A rating label goes on top of a small servo, in a recess of the ABS cover. The recess is 10.4 x 16.0 mm at its rim and 10.3 x 15.9 mm at its floor, 0.5 mm deep, with inside corners of about 0.3 mm radius. The label must lie below the rim so that fingers and rods don't lift its edge.

It has a second job: it closes a 1.1 mm hole in the recess floor, 2.1 mm from the middle along the short side, against dust. It sees grease, damp air and -20 to 60 °C. Labels are placed by hand as the last step, 500,000 a year.

PET film stands grease and damp, and with a self-adhesive back it needs nothing else to hold it. It is die-cut from a web, which suits half a million flat pieces.

The outline is 10.1 x 15.7 mm, which leaves 0.1 mm a side at the recess floor: enough to drop it in by hand, and too little for it to sit visibly askew. The corners have a 0.5 mm radius, larger than the recess's 0.3 mm, so they can't ride up the walls.

At 0.15 mm thick the film lies 0.35 mm below the rim. The hole is 1.1 mm wide and well inside the outline, with more than 2 mm of glued film all round it, so the plain rectangle seals it.

The model, in CadQuery:

```python
"""Label."""

import cadquery as cq

ROOF_W = 17.8
FRAME_X0 = -14.2
FRAME_X1 = -2.0
FRAME_RIM = 0.9
LABEL_T, LABEL_PLAY = 0.15, 0.15


def label_size():
    return FRAME_X1 - FRAME_X0 - 2 * (FRAME_RIM + LABEL_PLAY), ROOF_W - 2 * (FRAME_RIM + LABEL_PLAY), 0.5


length, width, radius = label_size()

result = (
    cq.Workplane("XY")
    .rect(length, width)
    .extrude(LABEL_T)
    .edges("|Z")
    .fillet(radius)
)
```
